The operator of a key duplicating machine pushes its swinging carriage down by a short handle with a ball knob. This part is the rod between carriage and ball.

- Carriage end: an M8 hole, threaded 14 mm deep, in a flat 12 mm seat sunk 2 mm into the casting. The seat lies 21 mm in front of the pivot axis and 31 mm above it; the rod points straight forward.
- Ball: 32 mm diameter, with an M8 x 15 bush. Its centre is 14.6 mm beyond its flat.
- Pushing down takes up to 1.5 N m about the pivot, at less than 50 N on the ball.
- A pull knob under the rod reaches 26 mm out from the seat. A finger needs at least 18 mm between it and the ball.
- The handle must survive 150 N across the ball.
- Handled all day with oily hands; 400 a year.

Finger room sets the length. A 47 mm rod puts the ball's flat 21 mm beyond the pull knob. The ball's centre is then 61.6 mm from the seat and 88 mm from the pivot, so 1.5 N m takes 17 N.

I turn it from 10 mm C45 bar and chrome it against sweat and oil. Both ends carry M8 over 12 mm, starting with a 2 mm relief of 6.4 mm diameter, so that the 10 mm shoulders seat square on casting and ball.

The relief at the carriage is the weak section. At 150 N the moment there is 150 x 61.6 = 9,240 N mm, which gives 360 MPa in the neck against 94 MPa in the full rod. That calls for cold-drawn bar, not soft steel, and for the shoulder to be screwed up tight, so that the seat takes part of the moment.

The model, in CadQuery:

```python
"""Carriage handle."""

import cadquery as cq

HANDLE_L = 47
ROD_D = 10
ROD_THREAD = 12

result = (
    cq.Workplane("XY")
    .circle(ROD_D / 2)
    .extrude(HANDLE_L)
    .faces(">Z").workplane()
    .circle(6.4 / 2)
    .extrude(2)
    .faces(">Z").workplane()
    .circle(8 / 2)
    .extrude(ROD_THREAD - 2)
    .faces("<Z").workplane()
    .circle(6.4 / 2)
    .extrude(2)
    .faces("<Z").workplane()
    .circle(8 / 2)
    .extrude(ROD_THREAD - 2)
    .faces("<Z or >Z").edges()
    .chamfer(0.8)
)
```
